Behind each foot of a toy dinosaur a black claw points backward. It is there for looks, and it also stops the toy when it rocks back, taking up to the full 4.4 N at its tip.

Datum: the screw axis on the underside of the toy's base, 7 mm above the floor.
- The base is 2 mm thick, with a 2.6 mm hole on the axis and a 1.9 mm pilot in the leg above it.
- Two more 2.6 mm holes lie 1 mm ahead of the axis, 5 mm to each side.
- The leg's edge is flat to 7 mm behind the axis, then rises by 10 mm in 8 mm until it meets the leg's upright back, about 12 mm behind the axis.
- Reach: at most 40 mm behind the axis, and 18 mm to each side.
- Its tip stays at least 3.5 mm above the floor, to pass steps.

Each year 400,000 are needed, two a toy.

One shape serves both feet because it is symmetrical about its own middle. It is an ABS injection moulding, cored from below to 1.5 mm walls, so the mould opens in a straight line.

A tab under the base takes the screw, and two 2.4 mm pegs in the base's holes keep the claw from turning. Behind the tab the claw follows the rising edge of the leg with a small gap. When the toy rocks back, the floor pushes the tip up, and the tab turns about the end of the flat, 7 mm behind the screw. The screw alone holds it up against the base, with 4.4 × 27 / 7 = 17 N; a tapping screw in that pilot holds over ten times as much. The tab bends to under 20 MPa, of the 40 or so that ABS bears. The tip would have to rise by over 1 mm before the claw leaned on the leg, so the leg helps only in a harder knock.

The claw reaches 34 mm behind the screw and narrows from 22 mm wide to about 7. Its rim is 4 mm above the floor, half a millimetre more than asked. A band raised 0.6 mm runs down its back as decoration.

The part in CadQuery (millimetres):

```python
"""Heel spur. X runs forward and Z up from the floor: the screw's axis is at x = -40, y = 0, and the base's underside at z = 7."""

import cadquery as cq

THIN = 1.5
CLEAR = 2.6
SOLE = 7
HEM = [(-47, SOLE), (-55, 17)]                       # the lower edge rises to the back
SOLE_SCREWS = [(-40, 43.5), (28.5, 43.5)]            # x, half spacing
HEEL_PEG = 5                                         # two pegs beside the heel's screw
HEEL_RIM = 4
HEEL = (-53, -74, 18.4)
HEEL_BAND, HEEL_BAND_H = (3.6, 2), 0.6               # a raised band down its back: half width at root and tip


def claw(root, tip, top, rim, widths, ridge, wall, edge=1.3):
    """A blade that rises from the rim to a ridge and curves down to its tip. widths: half widths at root and tip."""
    x0, x1, high, foot = root - wall, tip + wall * 1.1, top - wall, rim - (wall > 0)
    blade = (
        cq.Workplane("XZ", origin=(0, 20, 0))
        .moveTo(x1, foot)
        .lineTo(x0 + 0.7, foot)
        .lineTo(x0, high)
        .bezier(
            [
                (x0, high),
                (x0 + (x1 - x0) * 0.62, high),
                (x1 + 0.4, foot + (high - foot) * 0.55),
                (x1, foot),
            ]
        )
        .close()
        .extrude(40)
    )
    along = cq.Vector(tip - root, widths[1] - widths[0], 0)
    rise = cq.Vector(0, ridge - widths[0], top - rim)
    flank = (
        cq.Workplane(cq.Plane((root, widths[0] - wall, rim), along, along.cross(rise)))
        .rect(200, 200)
        .extrude(100)
    )
    blade = blade.cut(flank).cut(flank.mirror("XZ"))
    if not wall:
        blade = blade.edges().filter(lambda e: e.geomType() != "LINE").fillet(edge)
    return blade


x = SOLE_SCREWS[0][0]


def masses(wall):
    form = claw(HEEL[0] + 7, HEEL[1] + HEEL_BAND_H, HEEL[2], HEEL_RIM, (11, 3.6), 6.6, wall)
    if not wall:
        form = form.union(
            claw(HEEL[0] + 7, HEEL[1], HEEL[2] + HEEL_BAND_H, HEEL_RIM, HEEL_BAND, HEEL_BAND[0] - 0.4, 0, 0.5)
        )

    back, front, foot = -52, x + 5 - wall, HEEL_RIM - (wall > 0)
    base = (
        cq.Workplane("XY", origin=((back + front) / 2, 0, foot))
        .placeSketch(cq.Sketch().rect(front - back, 16 - 2 * wall).vertices().fillet(2 - wall))
        .extrude(SOLE - foot, taper=2)
    )

    above = (
        cq.Workplane("XZ", origin=(0, 20, 0))
        .polyline([(0, SOLE), (HEM[0][0] - 0.3, SOLE), (HEEL[0], 13.8), (HEEL[0] - 0.3, 23), (0, 23)])
        .close()
    )
    if wall:
        above = above.offset2D(wall, "intersection")
    return form.union(base).cut(above.extrude(40))


pegs = (
    cq.Workplane("XY", origin=(x + 1, 0, SOLE - 0.5))
    .pushPoints([(0, -HEEL_PEG), (0, HEEL_PEG)])
    .circle(2.4 / 2)
    .extrude(2.3)
)
skin = masses(0).union(pegs)

screw = cq.Workplane("XY", origin=(x, 0, HEEL_RIM)).circle(CLEAR / 2).extrude(SOLE + 0.5 - HEEL_RIM)
hollow = masses(THIN).union(screw)

result = skin.cut(hollow)
```
